On a serving robot's arch, the narrow front and rear faces of each post are 28 mm wide and show a joint where the post meets a curved corner piece; this trim covers such a face from the deck up. Taking the joint as datum, the face runs straight down for 803 mm to the deck and turns upward through 56 degrees within its own plane, with an outer radius of 40 mm, to meet the next trim. An M4 screw that holds post and corner together sits on the face's centre line, 8 mm below the joint. Guests and trays brush against it, and it is wiped daily; 600 are needed a year.

The turn lies in the plane of the face, so this needs no bending: it is a flat shape with a curved end. I laser-cut it from 2 mm 5052 in one piece, straight run and curve together, and no seam falls on the joint that it hides.

It is 26 mm wide, which leaves 1 mm of the face showing on each side. An edge flush with the corner would catch sleeves, and any error in placing it would show. The curve keeps to the middle radius of 26 mm, so that margin stays even round the bend.

The M4 screw passes through the strip by a 4.5 mm hole and clamps it as well as the joint. Tape holds the rest. The strip is powder-coated against wiping.

The model, in build123d:

```python
"""Post strip. Covers a post's edge, from the deck up, and its knee. The origin is the bend's centre."""

import math
from build123d import *

DECK_Z = 340
CLEAR = {3: 3.4, 4: 4.5, 5: 5.5, 6: 6.6, 8: 9}
HEIGHT = 1250
ARCH_X = 245  # outer face of a post
POST_T = 28
STRIP_W, STRIP_T = 26, 2
CROWN_X = 118
SLOPE = 34  # of the arch beyond the curve, in degrees from level
KNEE_ANGLE, KNEE_R = 90 - SLOPE, 40
KNEE_MID = KNEE_R - POST_T / 2
KNEE_Z = HEIGHT - (ARCH_X - CROWN_X) * math.tan(math.radians(SLOPE)) - KNEE_R * math.tan(math.radians(KNEE_ANGLE / 2))
KNEE_SCREW = 8

with BuildPart() as strip:
    with BuildSketch():
        with BuildLine():
            Line((KNEE_MID, DECK_Z - KNEE_Z), (KNEE_MID, 0))
            CenterArc((0, 0), KNEE_MID, 0, KNEE_ANGLE)
        trace(line_width=STRIP_W)
        with Locations((KNEE_MID, -KNEE_SCREW)):
            Circle(CLEAR[4] / 2, mode=Mode.SUBTRACT)
    extrude(amount=STRIP_T / 2, both=True)

result = strip.part
```
